This pinion takes the drive from a servo motor to the first gear of a robot's base axis. Measure from the motor's mounting face along its shaft. The shaft is 22 mm across, has a collar ending at 7 mm and ends at 45 mm, with a 6 × 6 × 28 mm key and an M6 thread in its end. The mating spur gear has module 2, 93 teeth and a 20° pressure angle; its teeth lie from 28 to 46 mm, and its axis is 120 mm away. The bay round the pinion is 70 mm across and 62 mm deep. Torque is 7.3 N m rated and 22 N m at peak, at 3,000 rpm, reversing often, in grease. The yearly need is 300.

A 120 mm centre distance at module 2 leaves 27 teeth, with a 58 mm tip circle that clears the bay by 6 mm all round.

At peak the tooth force is 22 / 0.027 = 815 N. Over the 18 mm mating width, with a form factor of 0.35, root stress is 815 / (18 × 2 × 0.35) = 65 MPa. Constant reversing makes flank wear the concern, so 16MnCr5 is hobbed and case-hardened, and the bore is ground afterwards.

The teeth are 20 mm wide and overlap the gear by 1 mm at each end. A 40 mm hub carries the part back to the shaft's collar. The total length of 40 mm leaves it 2 mm beyond the shaft's end, so an end screw, with a 32 mm washer to span the bore, can clamp the pinion itself. The keyway runs right through, for broaching.

CAD program (FreeCAD, mm):

```python
"""J1 pinion. z = 0 is its toothed end, 47 mm from the motor's mounting face, and z runs back toward the motor."""

import math
import FreeCAD as App
import Part
from FreeCAD import Vector

LEAD = 0.5  # lead-in chamfer


def polar(r, angle):
    return r * math.cos(math.radians(angle)), r * math.sin(math.radians(angle))


def turned(profile):
    """A round solid on z from (diameter, z) points."""
    points = [Vector(d / 2, 0, z) for d, z in profile]
    face = Part.Face(Part.makePolygon(points + points[:1]))
    return face.revolve(Vector(0, 0, 0), Vector(0, 0, 1), 360)


def broken(profile):
    """A profile whose points (diameter, z, size) have become chamfers."""
    out = []
    for k, (d, z, *size) in enumerate(profile):
        for other in (profile[k - 1], profile[(k + 1) % len(profile)]) if size else ():
            share = size[0] / math.hypot((other[0] - d) / 2, other[1] - z)
            out.append((d + (other[0] - d) * share, z + (other[1] - z) * share))
        if not size:
            out.append((d, z))
    return out


SERVO_130_SHAFT = 22
SERVO_130_COLLAR = 7
KEYS = {22: (6, 6, 28), 19: (6, 6, 25), 11: (4, 4, 16)}  # DIN 6885 A: shaft: width, height, length
KEY_DEPTH = {6: 3.5, 4: 2.5}  # in the shaft
J1_PINION_MODULE = 2
J1_PINION_TEETH = 27
J1_PINION_END = 20
J1_PINION_BACKLASH = 0.1
J1_PINION_Z = 275
J1_MOTOR_Z = 322


def tip_d(module, teeth):
    return module * (teeth + 2)


def half_tooth(module, teeth, backlash, r):
    """Half the angle of an involute tooth at radius r, in radians."""
    pitch_r, involute = module * teeth / 2, lambda a: math.tan(a) - a
    base_r = pitch_r * math.cos(math.radians(20))
    return (math.pi * module / 2 - backlash) / (2 * pitch_r) + involute(math.radians(20)) - involute(math.acos(min(base_r / r, 1)))


def tooth_gaps(m, teeth, end, backlash):
    """The gaps between the teeth of a spur gear, which has a tooth on x."""
    pitch_r = m * teeth / 2
    flank = [
        Vector(*polar(r, 180 / teeth - math.degrees(half_tooth(m, teeth, backlash, r))), 0)
        for r in (pitch_r - 0.85 * m, pitch_r + 0.1 * m, pitch_r + 1.1 * m)
    ]
    other = [Vector(p.x, -p.y, 0) for p in flank]
    outline = Part.Wire([
        Part.Arc(*flank).toShape(),
        Part.LineSegment(flank[-1], other[-1]).toShape(),
        Part.Arc(*other[::-1]).toShape(),
        Part.Arc(other[0], Vector(pitch_r - 1.25 * m, 0, 0), flank[0]).toShape(),
    ])
    gap = Part.Face(outline).extrude(Vector(0, 0, end))
    return [gap.rotated(Vector(0, 0, 0), Vector(0, 0, 1), (k + 0.5) * 360 / teeth) for k in range(teeth)]


def keyway_top(shaft):
    """From the axis to the floor of the keyway in a hub."""
    w, h, _ = KEYS[shaft]
    return shaft / 2 + h - KEY_DEPTH[w] + 0.3


def hub_keyway(shaft, z0, z1):
    width = KEYS[shaft][0]
    return Part.makeBox(keyway_top(shaft), width, z1 - z0, Vector(0, -width / 2, z0))


J1_PINION_L = J1_MOTOR_Z - SERVO_130_COLLAR - J1_PINION_Z
J1_PINION_TIP_D = tip_d(J1_PINION_MODULE, J1_PINION_TEETH)
J1_PINION_BLANK = [
    (J1_PINION_TIP_D, 0, LEAD),
    (J1_PINION_TIP_D, J1_PINION_END, LEAD),
    (40, J1_PINION_END),
    (40, J1_PINION_L, LEAD),
    (SERVO_130_SHAFT, J1_PINION_L, LEAD),
    (SERVO_130_SHAFT, 0, LEAD),
]

pinion = turned(broken(J1_PINION_BLANK))
pinion = pinion.cut(hub_keyway(SERVO_130_SHAFT, 0, J1_PINION_L))
pinion = pinion.cut(tooth_gaps(J1_PINION_MODULE, J1_PINION_TEETH, J1_PINION_END, J1_PINION_BACKLASH))

result = pinion.removeSplitter()
Part.show(result)
```
